- One pad, used in three places, stops a battery pack from rattling in the dry chamber of a pool vacuum.
- Pack: 55.8 mm wide, 18.6 mm thick, and 68 to 72 mm long depending on the supplier.
- Ends: the stops are 73.2 mm apart, so the gap at each end is 2.6 mm for the shortest pack and 0.6 mm for the longest. The stops touch at two ribs, 18.6 mm to each side of the pack's middle.
- Back: a strap leaves 2.1 mm over the pack. Its underside is flat over about 55 by 17 mm.
- The pack weighs 150 g and is knocked about in handling.
- 60,000 a year.

Three gaps of different width call for something that yields, so the pad is soft foam, cut from sheet on a steel-rule die. One size serves all three places.

At 3 mm thick it is squeezed by 0.9 mm under the strap and by 0.4 mm at each end of a 68 mm pack, so it always grips. A 72 mm pack presses the end pads down to 0.6 mm. That takes a very soft grade and has to be tried with the longest pack.

The outline is 50 by 16 mm. It stays within the pack's width and thickness and the strap's underside, and it reaches past both ribs of the stops. The corners have a 2 mm radius.

The part in build123d (millimetres):

```python
"""Battery pad."""

import math
from functools import cache
from build123d import *

PAD = (50, 16, 3)


def outline(points, inset=0):
    """A face in the XY plane through corners (x, y) or (x, y, radius), moved in by inset."""
    if sum(a[0] * b[1] - b[0] * a[1] for a, b in zip(points, points[1:] + points[:1])) < 0:
        points = points[::-1]
    spots, corners, edges = [Vector(*p[:2]) for p in points], [], []
    for before, spot, after, point in zip(spots[-1:] + spots, spots, spots[1:] + spots[:1], points):
        a, b = (spot - before).normalized(), (after - spot).normalized()
        spot = spot + Vector(-a.Y - b.Y, a.X + b.X) * (inset / (1 + a.dot(b)))
        turn = math.atan2(a.cross(b).Z, a.dot(b))
        radius = point[2] - inset * math.copysign(1, turn) if len(point) > 2 else 0
        leg = radius * math.tan(abs(turn) / 2)
        corners.append((spot - a * leg, spot + (b - a).normalized() * (radius / math.cos(turn / 2) - radius), spot + b * leg) if radius > 0 else (spot,))
    for corner, following in zip(corners, corners[1:] + corners[:1]):
        if len(corner) == 3:
            edges.append(Edge.make_three_point_arc(*corner))
        edges.append(Edge.make_line(corner[-1], following[0]))
    return Face(Wire(edges))


def oblong(x0, x1, y0, y1, radius=0):
    return [(*p, radius) if radius else p for p in ((x0, y0), (x1, y0), (x1, y1), (x0, y1))]


@cache
def make_battery_pad():
    with BuildPart() as pad:
        extrude(outline(oblong(-PAD[0] / 2, PAD[0] / 2, -PAD[1] / 2, PAD[1] / 2, 2)), PAD[2])
    return pad.part


result = make_battery_pad()
```
